This is the dry box of a pool robot, sealed to 5 m depth; 30,000 a year. Datum: the middle of its open rim. "Out" is toward the drive end; depths are below the rim.

Inside:
- **Gearbox:** 88 mm wide. Its 23.42 mm nose ends 134.5 out, axis 31 deep. Its feet stand at ±38 across, 80 out, 81 deep.
- **Shaft:** 12 mm, leaves through a 12 x 26 x 7 lip seal just beyond the nose and must run true to it.
- **Drive motor:** 42 mm across, behind the gearbox on the nose's axis, from 88 to 28 out; its tags, at ±17 across, reach 5 mm further inward, clear of the pump motor's curve.
- **Pump motor:** 63 mm across, 82 deep, 7 inward.
- **Board:** 78 x 72 mm, holes 68 x 62 apart, centred 83 inward, 76 deep.
- **Drying pouch:** 40 x 24 x 11 mm, under the board.

Above: a lid, flat where it meets the rim, with a lip that enters the mouth 4 mm deep with 0.15 mm of play on each side, with holes at (±58.5, ±35), (±58.5, ±104) and (±25, ±137.5), and a 3 mm rubber ring on a 101 x 259 mm loop.

Outside: from 14 mm below the rim downward, filters leave 110 mm between them.

The gearbox sets the width and the row of motors and board the length. That gives a room of 92 x 250 mm at the rim and 92 mm deep, with 1° of draft. With 3.5 mm walls the box is 99 mm wide and passes between the filters.

At 5 m, a side taken as a clamped strip sees 0.05 x 92² / (2 x 3.5²) = 17 MPa, modest for glass-filled PBT.

The rim's flange has a groove 4 mm wide and 2.4 mm deep, which squeezes the ring by 20%. Only 1.8 mm of flange is left under it, so a haunch backs it up. Twelve bosses take the lid's screws.

The shaft's boss is moulded with one slide. The 23.5 mm pilot for the nose and the seal's seat are then bored in one clamping, so seal and shaft share an axis.

Floor bosses carry the gearbox's feet and the board, with a pocket for the pouch between them.

The model, in build123d:

```python
"""Motor box. The middle of its rim, the brief's datum, lies at (0, -7, 131); z is up, and out is -y."""

import functools
import math
from build123d import *

DRAFT = 1.0
FINE_DRAFT = 0.6
PILOT = 3.1
BOSS = 8.5
SMALL_PILOT = 2.3
DRIVE_Z = 100
BOX_X, BOX_L, BOX_Y, BOX_FLOOR, BOX_RIM, BOX_WALL, BOX_R = 46, 250, -7, 39, 131, 3.5, 10  # inside, at the rim
GASKET_OUT = 4.5
GASKET_D = 3
LID_SCREWS = [(x, BOX_Y + y) for x, y in ((58.5, 35), (-58.5, 35), (58.5, -35), (-58.5, -35), (25, 137.5), (-25, 137.5), (25, -137.5), (-25, -137.5))]
SCREEN_SCREWS = [(x, BOX_Y + y) for x in (58.5, -58.5) for y in (104, -104)]
DRIVE_SEAL_D = 26
SEAL_W = 7
NOSE_D = 23.5
SEAT_GRIP = 0.04
INNER_BEARING = 125
OUTER_BEARING = 136
SEAL_Y = 142
GEAR_FOOT = (38, 87)
GEAR_FOOT_Z = 50
BOARD_AT = (0, 76, 55)
BOARD_HOLE = (34, 31)
DESICCANT = (40, 24, 11)
ADD = Mode.ADD
CUT = Mode.SUBTRACT
CENTRE = [(0, 0)]


def tan(degrees):
    return math.tan(math.radians(degrees))


def corners(x, y):
    return [(x, y), (-x, y), (-x, -y), (x, -y)]


def post(d, z0, z1, spots=CENTRE, draft=FINE_DRAFT, mode=ADD, on=Plane.XY):
    """Round bosses or cored holes: d across at z0, narrowing by the draft toward z1."""
    height, way = abs(z1 - z0), on.z_dir * math.copysign(1, z1 - z0)
    bases = [Plane(on.from_local_coords((x, y, z0)), x_dir=on.x_dir, z_dir=way) for x, y in spots]
    tip = d / 2 - height * tan(draft)
    add([Solid.make_cone(d / 2, tip, height, base) if draft else Solid.make_cylinder(d / 2, height, base) for base in bases], mode=mode)


def lead_in(d, z, way, spots=CENTRE, on=Plane.XY):
    """Chamfers the mouths at z of holes that run that way."""
    post(d + 1.2, z, z + way, spots, 35, CUT, on)


def pilots(z0, z1, spots, d=PILOT, on=Plane.XY):
    """Cored holes for thread-forming screws, which enter at z0."""
    post(d + 0.1, z0, z1, spots, 0.55, CUT, on)


def pad(sketch, z0, z1, draft=DRAFT, mode=ADD, on=Plane.XY):
    """Extrudes a sketch from z0 to z1; it narrows by the draft on the way."""
    way = on.z_dir * math.copysign(1, z1 - z0)
    faces = [on.offset(z0).location * face for face in sketch.faces()]
    faces = [face if face.normal_at().dot(way) > 0 else -face for face in faces]
    add([Solid.extrude_taper(face, way * abs(z1 - z0), draft) if draft else Solid.extrude(face, way * abs(z1 - z0)) for face in faces], mode=mode)


def oblong(x, y, r=0, spots=CENTRE, turn=0):
    with BuildSketch() as sketch:
        RectangleRounded(x, y, r, rotation=turn) if r else Rectangle(x, y, rotation=turn)
    return Sketch([Pos(*spot) * sketch.face() for spot in spots])


def blend(sections, mode=ADD):
    """Straight draft between two outlines, each a (sketch, z)."""
    add(Solid.make_loft([Pos(0, 0, z) * sketch.face().outer_wire() for sketch, z in sections], ruled=True), mode=mode)


PULLEY_SPOT = (0, DRIVE_Z)
SIDES = [Plane.XZ, Plane((0, 0, 0), x_dir=(-1, 0, 0), z_dir=(0, 1, 0))]  # x along, y up, z outward
GEAR_FEET = [(GEAR_FOOT[0], -GEAR_FOOT[1]), (-GEAR_FOOT[0], -GEAR_FOOT[1])]
BOARD_SCREWS = [(BOARD_AT[0] + x, BOARD_AT[1] + y) for x, y in corners(*BOARD_HOLE)]
FLANGE_T = 4.2


def box_outline(out=0):
    return oblong(2 * (BOX_X + out), BOX_L + 2 * out, BOX_R + out, [(0, BOX_Y)])


def flange_outline():
    with BuildSketch() as flange:
        add(box_outline(10))
        with Locations(*LID_SCREWS, *SCREEN_SCREWS):
            Circle(5.5)
    return flange.sketch


def box_room():
    with BuildPart() as room:
        pad(box_outline(), BOX_RIM, BOX_FLOOR)
    return room.part


@functools.cache
def make_motor_box():
    room, side, screws = box_room(), SIDES[0], LID_SCREWS + SCREEN_SCREWS
    with BuildPart() as box:
        pad(box_outline(BOX_WALL), BOX_RIM, BOX_FLOOR - BOX_WALL)
        pad(flange_outline(), BOX_RIM, BOX_RIM - FLANGE_T, 0)
        blend([(box_outline(7.8), BOX_RIM - FLANGE_T), (box_outline(BOX_WALL - 0.5), BOX_RIM - FLANGE_T - 4.5)])  # a haunch under the gasket's groove
        post(BOSS, BOX_RIM - FLANGE_T, BOX_RIM - 12, screws)
        post(DRIVE_SEAL_D + 6.4, OUTER_BEARING - 2, SEAL_Y + SEAL_W, [PULLEY_SPOT], on=side)
        add(room, mode=CUT)
        with BuildSketch(Plane.XY.offset(BOX_RIM)) as groove:
            add(box_outline(GASKET_OUT + 2))
            add(box_outline(GASKET_OUT - 2), mode=CUT)
        extrude(groove.sketch, -0.8 * GASKET_D, mode=CUT)
        pilots(BOX_RIM, BOX_RIM - 12, screws)
        # the seat of the shaft seal, and in line behind it the pilot bore for the gear case's nose
        post(DRIVE_SEAL_D - SEAT_GRIP, SEAL_Y + SEAL_W, SEAL_Y, [PULLEY_SPOT], 0, CUT, side)
        lead_in(DRIVE_SEAL_D, SEAL_Y + SEAL_W, -1, [PULLEY_SPOT], side)
        post(NOSE_D, SEAL_Y, INNER_BEARING, [PULLEY_SPOT], 0, CUT, side)
        # floor: bosses for the gearbox and the board, and a pocket for the desiccant
        post(BOSS, BOX_FLOOR, GEAR_FOOT_Z, GEAR_FEET)
        pilots(GEAR_FOOT_Z, BOX_FLOOR, GEAR_FEET)
        post(6.5, BOX_FLOOR, BOARD_AT[2], BOARD_SCREWS)
        pilots(BOARD_AT[2], BOX_FLOOR + 2, BOARD_SCREWS, SMALL_PILOT)
        pad(oblong(DESICCANT[0] + 4.4, DESICCANT[1] + 4.4, 5, [BOARD_AT[:2]]), BOX_FLOOR, BOX_FLOOR + 8)
        pad(oblong(DESICCANT[0] + 0.1, DESICCANT[1] + 0.1, 3, [BOARD_AT[:2]]), BOX_FLOOR + 8, BOX_FLOOR, mode=CUT)
    return box.part


result = make_motor_box()
```
